- Outward half of a toy gun that a robot's closed fist holds for good.
- Datum: the axis of a post across the fist, in the gun's middle plane.
- Other half: meets this one on that plane, with two pegs, 1.9 across at the joint, 1.7 at the tip and 1.6 long: one 12.5 behind and 51 up, one 20 ahead and 26 up.
- Fist: the gun enters from above through a slot reaching 6.6 ahead and behind, and 3.2 out from the middle plane. The fist's top is 19.5 up and its hollow ends 7 down. The post, 4.8 to 4.95 across, passes through the gun. A 6.4 mm boss faces it 3.1 out.
- Clear muzzle tip: 10.4 across, with a flange 11.8 by 1.1 whose rear face is 26.3 ahead, on an axis 43 up. It must stay in.
- Upper arm: end no more than 30 behind.
- A child may carry the 600 g robot by the gun.
- 100,000 a year.

Split on its middle plane, the gun becomes two open shells that mould in ABS without slides and are bonded together. The barrel's wall is 1.4.

The grip is 13 long and 3.1 thick on this side, so it passes the fist's slot with 0.1 to spare and meets the boss. It reaches 5.5 below the post. The post goes through a 5.1 mm hole, and so the gun cannot be drawn out even if the bond fails.

The muzzle holds its tip by shape. A groove 12.0 across and 1.5 long takes the flange, and the mouth in front of it is only 10.55. As a wall must remain round that groove, the barrel grows from 11.4 to a collar of 14.2, which leaves 1.1. Two holes, 2.1 across and 1.9 deep, take the other half's pegs.

Barrel rings, sight, fore grip and a ribbed cheek plate are only shape, except that the fore grip also holds the front peg's hole. They taper outward from the joint.

CAD program (CadQuery, mm):

```python
"""Gun outer. x points outward from the middle plane, y back and z up; the axis of the fist's post, the brief's datum, lies at y = -51, z = -24."""

import math
import cadquery as cq

DRAFT = 1
SHOULDER_DRAFT = 2
POST_D = 4.8
GRIP_SCREW = (-51, -24)
GRIP_Y, GRIP_HALF = (-57.5, -44.5), 3.1
GUN_Z = 19
MUZZLE_Y = -80
GUN_TIP_D = 10.4
OVERRUN = 0.3


def tan(degrees):
    return math.tan(math.radians(degrees))


def rect(u0, u1, v0, v1, r=0):
    return [(u0, v0, r), (u1, v0, r), (u1, v1, r), (u0, v1, r)]


def contour(wp, points, grow=0.0):
    """A closed wire through corners (u, v) or (u, v, radius), moved outward by grow."""
    at = [cq.Vector(p[0], p[1]) for p in points]
    turn = math.copysign(1, sum(a.cross(b).z for a, b in zip(at, at[1:] + at[:1])))
    for k, p in enumerate(at):
        a, b = (p - at[k - 1]).normalized(), (at[(k + 1) % len(at)] - p).normalized()
        p = p + cq.Vector(a.y + b.y, -a.x - b.x) * (turn * grow / (1 + a.dot(b)))
        corner = [p]
        if len(points[k]) > 2 and points[k][2]:
            r = max(points[k][2] + grow * math.copysign(1, turn * a.cross(b).z), 0.1)
            half = math.acos(a.dot(b)) / 2
            corner = [
                p - a * (r * math.tan(half)),
                p + (b - a).normalized() * (r * (1 / math.cos(half) - 1)),
                p + b * (r * math.tan(half)),
            ]
        start = corner[0]
        wp = wp.lineTo(start.x, start.y) if k else wp.moveTo(start.x, start.y)
        if len(corner) > 1:
            wp = wp.threePointArc(corner[1], corner[2])
    return wp.close()


def prism(points, start, end, draft=DRAFT):
    """The outline drawn outward from x = start to x = end; it narrows on the way."""
    first = contour(cq.Workplane("YZ", origin=(start, 0, 0)), points)
    last = contour(first.workplane(offset=end - start), points, -(end - start) * tan(draft))
    return last.loft(ruled=True)


def along_gun(steps, z=GUN_Z):
    """A shaft or bore from (diameter, from, to) steps. Its shoulders are slightly conical, so that a mould parted along its axis lets go."""
    radii = [0, *(d / 2 for d, _, _ in steps), 0]
    heights = [steps[0][1], *(s[2] for s in steps)]
    profile = []
    for a, b, h in zip(radii, radii[1:], heights):
        lean = abs(b - a) * tan(SHOULDER_DRAFT)
        profile += [(a, -h + lean * (a > b)), (b, -h - lean * (b > a))]
    return cq.Workplane("XY", origin=(0, 0, z)).polyline(profile).close().revolve(360, (0, 0), (0, -1))


GUN_BODY = [(-33, 10, 1), (-33, 24, 1), (-35, 29.5, 0.8), (-42, 29.5, 0.8), (-44, 26.4), (-61, 26.4, 1), (-64, 21, 1), (-64, 7.5, 1), (-43, 7.5, 1), (-40, 10)]
GUN_PEGS = [(-38.5, 27), (-71, 2)]

muzzle, flange = -MUZZLE_Y, GUN_TIP_D + 1.4
outer_side = cq.Workplane("XY").box(300, 600, 600, centered=(False, True, True))

barrel = along_gun([(11.4, 60, 64), (12.8, 64, 65.6), (11.4, 65.6, 67.4), (12.8, 67.4, 69), (11.4, 69, 70.8), (12.8, 70.8, 72.4), (11.4, 72.4, muzzle - 4.4), (14.2, muzzle - 4.4, muzzle)])
sight = along_gun([(5.4, 48, 66), (6.8, 66, 70)], GUN_Z + 7.6)

gun = (
    prism(GUN_BODY, 0, 5.6, 2)
    .union(barrel.intersect(outer_side).add(sight.intersect(outer_side)))
    .union(prism(rect(*GRIP_Y, GRIP_SCREW[1] - 5.5, 9, 2.5), 0, GRIP_HALF))
)

# fore grip
gun = gun.union(prism([(-66, 14), (-75, 14), (-75.5, -1.5, 1), (-67.5, -1.5, 1)], 0, 3.4, 4))
for z in ((-4, -0.6), (0.2, 2.4)):
    gun = gun.union(prism(rect(-76.2, -66.8, *z, 0.7), 0, 3.9, 2))
gun = gun.union(prism(rect(-68, -63, 7.8, 14), 0, 2.4, 4))

# cheek plate and knobs
knob = cq.Solid.makeCone(4.6 / 2, 4.6 / 2 - 2.8 * tan(10), 2.8).rotate((0, 0, 0), (0, 0, 1), 37)
knobs = (
    cq.Workplane("YZ", origin=(5, 0, 0))
    .pushPoints([(-60.4, 10.6), (-46, 10.6)])
    .eachpoint(knob, useLocalCoordinates=True)
)
gun = gun.union(prism(rect(-58, -37, 11, 23.4, 1), 5, 7, 8).add(knobs))
for y in (-55.5, -52.5, -49.5, -46.5, -43.5, -40.5):
    gun = gun.union(prism(rect(y, y + 1.4, 14.4, 22), 6.5, 7.7, 8))

# room inside the walls
wall = 1.4
room = prism(rect(-61, -36, 11.8, 24, 1), -OVERRUN, 5.6 - wall)
bore = along_gun([(11.4 - 2 * wall, 55, muzzle - 2.9), (flange + 0.2, muzzle - 2.9, muzzle - 1.4), (GUN_TIP_D + 0.15, muzzle - 1.4, muzzle + 1)])
eye = cq.Workplane(cq.Plane((0, -70.5, GUN_Z + 8.3), (0, 0, -1), (1, 0, 0))).sphere(1.8)  # of the sight
gun = gun.cut(room.add(bore).add(eye))

post_hole = cq.Workplane("YZ").pushPoints([GRIP_SCREW]).circle((POST_D + 0.3) / 2).extrude(4, both=True)
peg_holes = cq.Workplane("YZ", origin=(-1, 0, 0)).pushPoints(GUN_PEGS).circle(2.1 / 2).extrude(2.9)

result = gun.cut(post_hole).cut(peg_holes)
```
